- Passes a screw through a drone's wing to hold a rotor boom below it. The boom is removed for every transport.
- Datum: top face of the boom's nut, on the screw's axis; z up, in mm.
- Nut: shank 9.9 across, tapped M5, its flat top at z = 0. It locates the boom sideways in the block's bore, below the sleeve.
- Nylon block in the wing: 10.2 bore, upper face at z = 12.5.
- Wing's upper surface: at z = 17, with a 14.4 hole.
- Screw: M5 × 25 socket head, 8.5 across and 5 high, put in from above.
- With one rotor at full thrust and the other stopped, the boom pushes up with 204 N or pulls down with 129 N.
- Rain, vibration. 300 a year.

The screw's clamping force should pass through metal, since nylon would creep and let the joint go loose. The sleeve therefore reaches down to the nut: tightening draws nut and sleeve face to face and does not squeeze the block.

It is a plain round part, turned from 6061-T6 bar. The shank is 10 mm, which leaves 0.1 mm all round for glue in the 10.2 mm bore. A head of 14 × 7 mm rests on the block and carries the boom's pull of 129 N into it. The push of 204 N goes through 393 mm² of glue, at 0.5 MPa.

The overall length is 19.5 mm, so the head stands 2.5 mm above the wing. A counterbore of 10 × 5 mm takes the screw's head flush. Below it 14.5 mm are left, and the 25 mm screw reaches 10.5 mm into the nut.

The bore is 6.5 mm, so the screw never fights the nut over where the boom sits.

CAD program (CadQuery, mm):

```python
"""Rear boom sleeve. Its origin is the middle of the head's top, 19.5 above the nut's top face; z up.
SLEEVE_TOP and NUT_TOP count from the aircraft's own datum, 2 below that face."""

import cadquery as cq

LEAD_IN = 0.5
BOOM_Z = -29
SLEEVE_HEAD, SLEEVE_D, SLEEVE_BORE, SLEEVE_CBORE, SLEEVE_TOP = (14, 7), 10, 6.5, (10, 5), {"front": 36.5, "rear": 21.5}
SPINE = 20
SPINE_Z = -2
NUT_L = 23
SPINE_TOP = BOOM_Z + SPINE_Z + SPINE / 2
NUT_TOP = SPINE_TOP + NUT_L
name = "rear"

result = (
    cq.Workplane("XY")
    .circle(SLEEVE_HEAD[0] / 2)
    .extrude(-SLEEVE_HEAD[1])
    .faces("<Z")
    .workplane()
    .circle(SLEEVE_D / 2)
    .extrude(SLEEVE_TOP[name] - NUT_TOP - SLEEVE_HEAD[1])
    .faces("<Z or >Z")
    .edges()
    .chamfer(LEAD_IN)
    .faces(">Z")
    .workplane()
    .cboreHole(SLEEVE_BORE, *SLEEVE_CBORE)
)
```
